- Goes into a stator slot after winding. It keeps wire from escaping toward the rotor and separates the two coils in the slot, which belong to different phases on a 310 V supply.
- Datum: motor axis, with radii along the slot's middle.
- The slot has a liner. Its lips end at 32.1 mm radius and leave a 3 mm mouth; its back is at 44.0 mm. Just behind the lips it is 7.9 mm wide, with 0.5 mm corner radii.
- The two coils leave a 2.6 mm lane between them, starting at 33.4 mm radius. Their inner faces are square to the teeth, so they slant to 32.7 mm radius beside the teeth.
- Coils are 77 mm long overall, centred on a 60 mm stack.
- It can enter only from the end of the stack. Varnish is applied afterwards.
- Twelve slots per motor: 120,000 pieces a year.

One piece can do both jobs if it is a tee: the head shuts the mouth and the blade parts the phases. A tee has the same section all along, so it is extruded in PET and cut to length, which suits 120,000 pieces.

The head is 6.8 mm wide and 0.5 mm thick. It overlaps the 3 mm mouth by 1.9 mm on each side and still clears the liner's rounded corners. It lies between the lips and the coils, from 32.1 to 32.6 mm radius, and leaves about 0.2 mm to the coils at its edges and 0.8 mm at the lane.

The blade is also 0.5 mm thick and reaches 43.9 mm radius, 0.1 mm short of the liner's back. In the 2.6 mm lane it has about 1 mm free on each side, so it slides in without scraping the enamel. The piece is 77 mm long, so the phases stay apart over the coil ends too. Varnish then fixes it.

The model, in FreeCAD:

```python
"""Slot wedge."""

import FreeCAD as App
import Part
from FreeCAD import Vector

SHEET = 0.5
SHEETS = 120
STACK = SHEET * SHEETS
SLOT_IN = 31.6
SLOT_OUT = 44.5
LINER_T, WEDGE_W = 0.5, 6.8
INSULATOR_T = 2
SADDLE_H = 1  # the rounded end of a tooth, over which the wire bends
COIL_END = 5.5
COIL_EYE = STACK + 2 * (INSULATOR_T + SADDLE_H)
COIL_L = COIL_EYE + 2 * COIL_END


def span(a0, a1, b0, b1, height):
    return Part.makeBox(a1 - a0, b1 - b0, height, Vector(a0, b0, 0))


lips = SLOT_IN + LINER_T
wedge = span(lips, lips + LINER_T, -WEDGE_W / 2, WEDGE_W / 2, COIL_L)
wedge = wedge.fuse(span(lips, SLOT_OUT - LINER_T - 0.1, -LINER_T / 2, LINER_T / 2, COIL_L))

result = wedge.removeSplitter()
Part.show(result)
```
